Design the hand knob under a desk clamp. It turns a steel M8 screw that points upward. The screw's lower end is a hexagon, 12 mm across flats and 4 mm thick, and the knob must hold it for good in both directions.

A firm hand puts in 3 N·m; pulling the screw down when unclamping must not loosen the knob. A wall may stand 30 mm from the screw's axis. Measured from the hexagon's upper face, keep within 3 mm upward, where the clamp's jaw comes close, and 12 mm downward, where knees pass. The underside is what people touch and see. Dry rooms, black, 50,000 a year.

I mould the knob in PA6-GF30 straight over the hexagon. The flats take the torque, and 2 mm of plastic above and below the head hold it lengthways, so no second fixing is needed.

Four lobes reach 27 mm from the axis, inside the 30 mm allowed. At 54 mm across, 3 N·m takes about 56 N at each of two opposite tips. The hollows between them go in to 11.5 mm and give the fingers a hold.

The knob is 8 mm deep. A solid one would sink and cool slowly, so it is cored from above, out of sight, to 2 mm walls with a 1.4 mm rib along each lobe and a 20 mm boss round the hexagon. The underside is a closed, shallow dome with its edge rounded to 2 mm for knees and hands. One degree of draft lets it leave the mould.

The model, in FreeCAD:

```python
"""Knob. Z points up along the screw's axis; zero is the knob's top, 2 mm above the hexagon's upper face."""

from math import atan2, cos, degrees, radians, sin, sqrt, tan
import FreeCAD as App
import Part
from FreeCAD import Vector

SCREW_D = 8
SCREW_AF, SCREW_HEAD = 12, 4  # hexagon inside the knob
KNOB_R, KNOB_TIP, KNOB_WAIST, KNOB_H, KNOB_DOME = 27, 4.5, 11.5, 8, 120
KNOB_WALL = 2
KNOB_RIB = 1.4
KNOB_BOSS = 10
KNOB_COVER = 2
DRAFT = 1
SLOPE = tan(radians(DRAFT))


def polar(radius, angle, z=0):
    return Vector(radius * cos(radians(angle)), radius * sin(radians(angle)), z)


def hexagon(across_flats, z):
    return [polar(across_flats / 2 / cos(radians(30)), angle, z) for angle in range(0, 360, 60)]


def star(inset, z):
    """The knob's four lobes: round tips joined by hollow arcs."""
    reach = KNOB_R - KNOB_TIP
    hollow = (reach**2 + KNOB_WAIST**2 - sqrt(2) * reach * KNOB_WAIST - KNOB_TIP**2) / (2 * KNOB_TIP - 2 * KNOB_WAIST + sqrt(2) * reach)
    tip = Vector(reach, 0, 0)
    centre = polar(KNOB_WAIST + hollow, 45)
    joint = tip + (centre - tip).normalize() * (KNOB_TIP - inset)
    radius, angle = joint.Length, degrees(atan2(joint.y, joint.x))
    lobes = []
    for turn in range(0, 360, 90):
        start, middle, end = (polar(radius, turn + a, z) for a in (-angle, angle, 90 - angle))
        lobes.append(Part.Arc(start, polar(KNOB_R - inset, turn, z), middle).toShape())
        lobes.append(Part.Arc(middle, polar(KNOB_WAIST - inset, turn + 45, z), end).toShape())
    return lobes


def drafted_star(inset):
    """The star as a solid that narrows downwards, with conical walls."""
    depth = KNOB_H + 1  # ends below the dome
    top = star(inset, 0)
    bottom = star(inset + depth * SLOPE, -depth)
    faces = [Part.Face(Part.Wire(edges)) for edges in (top, bottom)]
    for upper, lower in zip(top, bottom):
        side = Part.makeLine(upper.valueAt(upper.FirstParameter), lower.valueAt(lower.FirstParameter))
        sweep = degrees(upper.LastParameter - upper.FirstParameter)
        faces.append(side.revolve(upper.Curve.Center, upper.Curve.Axis, sweep))
    return Part.makeSolid(Part.makeShell(faces))


def dome(radius):
    sphere = Part.makeSphere(radius)
    # poles lie sideways, clear of the knob
    sphere.Placement = App.Placement(Vector(0, 0, KNOB_DOME - KNOB_H), App.Rotation(Vector(1, 0, 0), 90))
    return sphere


boss = Part.makeCone(KNOB_BOSS + KNOB_H * SLOPE, KNOB_BOSS, KNOB_H, Vector(0, 0, -KNOB_H))
pockets = drafted_star(KNOB_WALL).common(dome(KNOB_DOME - KNOB_WALL)).cut(boss)

top, foot = KNOB_RIB / 2, KNOB_RIB / 2 + KNOB_H * SLOPE
profile = Part.makePolygon([
    Vector(-foot, -KNOB_R, -KNOB_H),
    Vector(foot, -KNOB_R, -KNOB_H),
    Vector(top, -KNOB_R, 0),
    Vector(-top, -KNOB_R, 0),
    Vector(-foot, -KNOB_R, -KNOB_H),
])
rib = Part.Face(profile).extrude(Vector(0, 2 * KNOB_R, 0))
for angle in (0, 90):  # a rib along each lobe
    pockets = pockets.cut(rib.rotated(Vector(0, 0, 0), Vector(0, 0, 1), angle))

corners = hexagon(SCREW_AF, -KNOB_COVER)
screw_head = Part.Face(Part.makePolygon(corners + corners[:1])).extrude(Vector(0, 0, -SCREW_HEAD))
screw_hole = Part.makeCylinder(SCREW_D / 2, KNOB_COVER, Vector(0, 0, -KNOB_COVER))

knob = drafted_star(0).common(dome(KNOB_DOME))
rim = [edge for face in knob.Faces if isinstance(face.Surface, Part.Sphere) for edge in face.Edges]
knob = knob.makeFillet(KNOB_WALL, rim)
knob = knob.cut(pockets).cut(screw_head).cut(screw_hole)

result = knob
Part.show(result)
```
